- Fixed rubbing face of a small holding brake: springs press a friction disc against it with 131 N.
- The disc rubs between 35 and 40.1 mm diameter and puts up to 0.87 Nm into the plate.
- Three M2.5 screws on a 22.3 mm radius, 120 degrees apart, hold the plate on spacers 4 mm across.
- A toothed hub, 25 mm over its tips, must pass through the middle during assembly.
- The brake sits in a 49 mm chamber. On one side, 30 degrees from one of the screws, wires pass 22.2 mm from the axis.
- The brake lifts by only 0.1 mm, so the plate must stay flat. Allow 2.7 mm of thickness at most: the screw heads in front of it are 1.4 mm high, and the stator's resin begins 4.15 mm from the rubbing face.
- 10,000 a year.

A flat steel ring does this job, so I blank it from DC01 in one stroke, grind both faces and blacken it.

It is 48.6 mm across, 0.2 mm clear of the chamber all round, with a 28 mm bore that passes the hub with 1.5 mm to spare all round. A flat at 22.2 mm leaves the wires their way.

Stiffness sets the thickness of 2.4 mm. Taken as a beam 10.3 mm wide between two screws 38.6 mm apart, with a third of the spring force on it, the plate sags between 3 and 13 µm, depending on how firmly its ends are held. That is small against 100 µm of lift.

The screws sit near the rim, where a round hole would leave only 0.6 mm of steel. I make them notches 2.8 mm wide, open to the outside; the screw heads still bear on both sides.

The model, in CadQuery:

```python
"""End plate."""

import cadquery as cq

BRAKE_D = 48.6
BRAKE_SCREW_R = 22.3
WIRE_FLAT = 22.2
END_PLATE_T = 2.4
END_PLATE_BORE = 28
SMALL_CLEAR = 2.8
bore = END_PLATE_BORE
notch = SMALL_CLEAR
thickness = END_PLATE_T
flat = WIRE_FLAT

notches = (
    cq.Workplane("XY")
    .polarArray(BRAKE_SCREW_R + notch / 2, 0, 360, 3)
    .slot2D(2 * notch, notch)
    .extrude(thickness)
)
beyond_flat = cq.Workplane("XY", origin=(0, flat, 0)).box(
    BRAKE_D, BRAKE_D, thickness, centered=(True, False, False)
)

plate = (
    cq.Workplane("XY")
    .circle(BRAKE_D / 2)
    .circle(bore / 2)
    .extrude(thickness)
    .cut(notches)
    .cut(beyond_flat)
)

result = plate
```
